- Body of a flat water plate that is cooled by Peltier modules on both faces. It leads water rearward along the left half and forward along the right.
- Datum: plate centre; x right, y rear, z up.
- Two stainless skins, 108 x 244 x 1, close it above and below.
- Two fin packs, 40.25 wide, 15 high and 186 long, stand between the skins at x = ±25, y = 0. They carry the modules' load.
- Front face, y = -122, z = 0: hose stubs with noses 11.92 across and 7 long at x = -30 and 12; an R 1/8 sensor, thread 7 long, at x = 34; a thermostat with an M4 stud 6 long at x = -9.
- Right side, y = -24: a second such thermostat.
- Room: tie bolts leave x = ±65, but four pins at y = ±72 leave ±57.
- Water or 20% glycol at up to 1.5 bar, without copper or aluminium.
- 1,500 a year.

Everything that enters the water plate passes through this frame's edge, so the edge must hold threads and stay tight at 1.5 bar. Copper and aluminium are barred. I use stainless steel 304, which can be vacuum brazed to the skins.

The frame is laser cut from plate in one piece. Both faces are then ground to 15 mm, the height of the fins, so that skins, frame and fins all meet for brazing. The edge holes are drilled last.

The rim is 8 wide, enough for the 7 mm stub noses and sensor thread. An 8 mm divider makes two channels 42 wide, which leaves 0.9 beside each fin pack. It stops level with the fins' rear end, so the water turns through a 21 mm gap.

The thermostat holes are 10 deep and would break through the rim into the water. A boss inside the front and a lug on the right make the metal 14 deep there, which leaves 4. The stub holes are 12 across, giving 0.04 all round for braze.

The model, in OpenSCAD:

```openscad
// Plate frame. Water runs back along one channel and forward along the other.

$fn = 96;

M4 = 4;
DRAIN_X = -12;
OUT_X = 30;
HOSE_ID = 12;
RP18 = 9.728;
CORE_X = 18;
PLATE_W = 108;
PLATE_L = 244;
PLATE_H = 15;
PLATE_RIM = 8;
CHANNEL_W = 42;
WAVE_L = 186;
CUT_OUT_X = -9;
STUB_X = [DRAIN_X - CORE_X, OUT_X - CORE_X];
SENSOR_X = 34;
MODULE_X = 25;
MODULE_YS = [-72, -24, 24, 72];
FROST_Y = MODULE_YS[1];
FROST_LUG = [6, 20];
RIGHT = [0, 90, 0];
FRONT = [90, 0, 0];
CORNER_R = 1.5;
eps = 0.01;

// each place is [position, rotation], with z pointing out of the face
module holes(places, d, depth) {
    for (place = places)
        translate(place[0])
            rotate(place[1])
                translate([0, 0, -depth])
                    cylinder(d = d, h = depth + eps);
}

PLATE_CUT_OUTS = [
    [[CUT_OUT_X, -PLATE_L / 2, 0], FRONT],
    [[PLATE_W / 2 + FROST_LUG[0], FROST_Y, 0], RIGHT]
];  // too hot, too cold

module outline() {
    difference() {
        square([PLATE_W, PLATE_L], center = true);
        square([PLATE_W - 2 * PLATE_RIM, PLATE_L - 2 * PLATE_RIM], center = true);
    }
    translate([CHANNEL_W / 2 - MODULE_X, -PLATE_L / 2])
        square([2 * MODULE_X - CHANNEL_W, (PLATE_L + WAVE_L) / 2]);
    translate([CUT_OUT_X - 6, -PLATE_L / 2])
        square([6 - CUT_OUT_X, PLATE_RIM + 6]);  // backs the thermostat's hole
    translate([PLATE_W / 2, FROST_Y - FROST_LUG[1] / 2])
        square(FROST_LUG);
}

// rounds inner and outer corners alike
module plan() {
    offset(r = CORNER_R)
        offset(r = -2 * CORNER_R)
            offset(delta = CORNER_R)
                outline();
}

module frame() {
    difference() {
        linear_extrude(PLATE_H, center = true)
            plan();
        holes([for (x = STUB_X) [[x, -PLATE_L / 2, 0], FRONT]], HOSE_ID, PLATE_RIM + eps);
        holes([[[SENSOR_X, -PLATE_L / 2, 0], FRONT]], RP18, PLATE_RIM + eps);  // Rp 1/8
        for (hole = [[M4, 7.5], [3.3, 10]])
            holes(PLATE_CUT_OUTS, hole[0], hole[1]);
    }
}

frame();
```
